We have a pressure hull made of 6061 pipe, 324 mm outside with a 10 mm wall, 1,880 mm long between its ends. It works at 300 m, so 3.0 MPa outside and air inside. At that length it has too little margin against buckling. Design the stiffener for its mid-length, where the pipe is cut in two and can be welded to your piece from inside.

Nothing slides through this point, but a connector does stand in it: 140 × 50 mm, centred 47 mm above the hull's axis. A plate that carries the connector is screwed to your forward face with four M6 screws on a 244 mm circle, at 10° and 36° above the horizontal on each side.

The hull's only leak probe is at the bottom of its aft end, and water from a leak at either end must reach it. The vehicle dives only 3 kg light.

Our lathe takes up to 300 mm. Quantity: 10 a year.

The stiffener is a T-ring that is itself a 50 mm length of the hull, so the shell bears on it all round. It is 6061-T6 to weld to the pipe. At 324 mm it is too big for the lathe, so it is milled from a sawn disc.

The web is 12 mm thick and 45 mm deep. For half of the hull, 940 mm long, the ring needs pLR³/3E = 3.0 × 940 × 157³ / (3 × 69,000), about 53,000 mm⁴. Web and shell together give about 290,000 mm⁴, more than five times that.

The depth leaves a bore of 107 mm radius. The connector's furthest corner lies 100 mm from the axis, so it passes.

Both ends of the shell are bevelled 8 mm on the inside, for a weld through the whole wall: the 2 mm left at the outside is melted through. The four M6 holes are tapped right through the web.

A closed web would dam the bottom of the hull 45 mm deep. About 6 litres could gather forward of it before any reached the leak probe, and half of that sinks the vehicle. So a 10 mm drain hole goes through the web at its lowest point, 146 mm from the axis; there it lies near the neutral axis of the section, and costs under 1% of the stiffness. Its lower edge is 1 mm above the bore, which holds back only about 20 ml.

The model, in CadQuery:

```python
"""Hull frame. It is a length of the shell, and so bears on it all round; its web also carries the connector's plate. Both ends are bevelled for welding from inside.
z = 0 is the middle of its length, on the hull's axis; +Z points forward and +Y up."""

import math
import cadquery as cq


def polar(radius, degrees):
    return (radius * math.cos(math.radians(degrees)), radius * math.sin(math.radians(degrees)))


HULL_D, HULL_WALL = 324, 10  # 12 inch pipe for 300 m, round within 0.5 after welding: the soft metal at the seams first yields at 420 m
HULL_R, BORE_R = HULL_D / 2, HULL_D / 2 - HULL_WALL
RING_BEVEL = 8
HULL_FRAME_L = 50
HULL_FRAME_T = 12
HULL_FRAME_DEPTH = 45
HULL_FRAME_DRAIN_D, HULL_FRAME_DRAIN_R = 10, 146  # at the lowest point of the web: water from a leak forward runs aft to the probe
DOCK_BOLT_R = 122
DOCK_ANGLES = (10, 36, 144, 170)

DOCK_PLATE_SCREW_D = 6  # threads are plain, at their major diameter

end, web, bore = HULL_FRAME_L / 2, HULL_FRAME_T / 2, BORE_R - HULL_FRAME_DEPTH
half = [(bore, web), (BORE_R, web), (BORE_R, end - RING_BEVEL), (BORE_R + RING_BEVEL, end)]

web_face = cq.Workplane("XY", origin=(0, 0, web))

result = (
    cq.Workplane("XZ")
    .polyline([*((r, -z) for r, z in half[::-1]), *half, (HULL_R, end), (HULL_R, -end)])
    .close()
    .revolve(360, (0, 0, 0), (0, 1, 0))
    .copyWorkplane(web_face)
    .pushPoints([polar(DOCK_BOLT_R, a) for a in DOCK_ANGLES])
    .hole(DOCK_PLATE_SCREW_D)
    .copyWorkplane(web_face)
    .pushPoints([polar(HULL_FRAME_DRAIN_R, 270)])
    .hole(HULL_FRAME_DRAIN_D)
)
```
